We need the dark grey outer layer that the hand holds on each handle of long-reach pliers, 40,000 a year.

It goes over a steel handle with a red TPU layer. In mm behind the pivot and out from the tool's middle line, the red layer measures:
- 168, 15: 9.4×9.1
- 240, 20.2: 10×9.2
- 276, 24.3: 10×9.8
- 294, 25.4: 9.4×10.4
- 312, 25: 8×10.2, with a rounded end at 318

Red starts at 158, and 10 mm of it must show. It has twelve 2 mm holes down to the steel, four each at 240, 276 and 312. Eight pips, 0.7 mm proud at 258 and 0.9 at 294, must be covered.

The handle's end flexes inward by 15 mm under a 100 N squeeze, and may not reach the middle line. Hands are gloved and oily.

The layer is TPU, moulded over the red one: it bears oil, and the same family of plastic below gives it something to fuse to. The melt also runs into the twelve holes, and the plugs key the layer against sliding.

It starts at 168 mm, which leaves the 10 mm of red, and runs 151 mm to a closed, rounded end. That is ample for a gloved hand.

The front lip is only 0.7 mm thick, so it makes a low step. From there the wall swells to 1.6 mm between 276 and 294 mm, where the handle bows out into the palm, and eases to 1.4 mm at 312 mm. Over the pips 0.7 mm remains, so they stay hidden.

At 312 mm the inside of the grip lies 25 − 4 − 1.4 = 19.6 mm from the middle line. The 15 mm of flex leaves 4.6 mm.

The model, in FreeCAD:

```python
"""Outer grip. The second coat starts with a thin lip and thickens toward the end."""

from math import cos, radians, sin, tan

import FreeCAD as App
import Part
from FreeCAD import Vector

DRAFT = 5
BACK_R, INNER_R = 3, 1.3  # corner radii of the steel, on its outer side and toward the middle line
COLLAR = (-158, 14.4, 8, 7.8, 0.7, 0)
LIP = [(-168, 15, 8, 7.7, 0.7, 0.7), (-177, 15.6, 8, 7.6, 0.7, 0.7), (-181, 15.9, 8, 7.5, 0.7, 1)]
WAVE = [(-240, 20.2, 8, 7.2, 1, 1.2), (-258, 22, 8, 7.4, 1, 1.4), (-276, 24.3, 8, 7.8, 1, 1.6),
        (-294, 25.4, 7.4, 8.4, 1, 1.6), (-312, 25, 6, 8.2, 1, 1.4)]
END_ROUND, END_SLOPE = 5, 0.08  # the handle's rounded end, and how it turns inward
PIN_D, PIN_IN = 2, 1.4  # pins of the first mould hold the steel by its four corners; the outer grip fills their holes
PIP_R, PIP_COVER = 1.5, 0.7  # pips on the inner grip keep the handle off the wall of the second mould


def section(x, inner, outer, h, draft, ridge_r, back_r, inner_r):
    """A forged section from inner to outer, drafted both ways from the parting, with rounded corners."""
    lean = h / 2 * tan(radians(draft))
    points = [Vector(x, outer, 0), Vector(x, outer - lean, h / 2), Vector(x, inner + lean, h / 2),
              Vector(x, inner, 0), Vector(x, inner + lean, -h / 2), Vector(x, outer - lean, -h / 2)]
    radii = (ridge_r, back_r, inner_r, ridge_r, inner_r, back_r)
    corners = []
    for i, (point, radius) in enumerate(zip(points, radii)):
        back = (points[i - 1] - point).normalize()
        ahead = (points[(i + 1) % len(points)] - point).normalize()
        half = back.getAngle(ahead) / 2
        reach = radius / tan(half)
        middle = point + (back + ahead).normalize() * (radius / sin(half) - radius)
        corners.append((point + back * reach, middle, point + ahead * reach))
    edges = []
    for i, (start, middle, end) in enumerate(corners):
        edges.append(Part.LineSegment(corners[i - 1][2], start).toShape())
        if radii[i]:
            edges.append(Part.Arc(start, middle, end).toShape())
    return Part.Wire(edges)


def shank_section(x, y, w, h, coat=0, size=1):
    """Across the shank at x, grown by a coat that smooths the parting ridge; size shrinks it at the rounded end."""
    a, h, back_r, inner_r = (size * v for v in (w / 2 + coat, h + 2 * coat, BACK_R + coat, INNER_R + coat))
    return section(x, y - a, y + a, h, DRAFT, h / 2 if coat else 0, back_r, inner_r)


def handle(layers):
    """The steel handle (0), or the solid within its first (1) or second (2) grip layer."""
    rows = [(*row[:4], sum(row[4:4 + layers])) for row in (LIP if layers == 2 else [COLLAR, LIP[-1]]) + WAVE]
    sections = [shank_section(*row) for row in rows]
    x, y, w, h, coat = rows[-1]
    end = [((END_ROUND + coat) * sin(radians(a)), cos(radians(a))) for a in (0, 22, 44, 64, 82)]
    end_sections = [shank_section(x - d, y - d * END_SLOPE, w, h, coat, size) for d, size in end]
    shank = Part.makeLoft(sections[:1 - len(WAVE)], True, True)
    wave = Part.makeLoft(sections[-len(WAVE):], True, False, False, 8)
    tip = Part.makeLoft(end_sections, True, False, False, 8)
    return shank.fuse(wave).fuse(tip)


def first_coat():
    """The solid within the inner grip, with its pips and the holes that the mould's pins leave."""
    body = handle(1)
    for x, y, w, h, *walls in WAVE[1::2]:
        out = sum(walls) - PIP_COVER - PIP_R
        for side in (-1, 1):
            body = body.fuse(Part.makeSphere(PIP_R, Vector(x, y + side * (w / 2 + out), 0)))
            body = body.fuse(Part.makeSphere(PIP_R, Vector(x, y, side * (h / 2 + out))))
    for x, y, w, h, *walls in WAVE[::2]:
        for pin_y in (y - w / 2 + PIN_IN, y + w / 2 - PIN_IN):
            body = body.cut(Part.makeCylinder(PIN_D / 2, 2 * h, Vector(x, pin_y, -h)))
    return body


result = handle(2).cut(first_coat()).cut(handle(0))
Part.show(result)
```
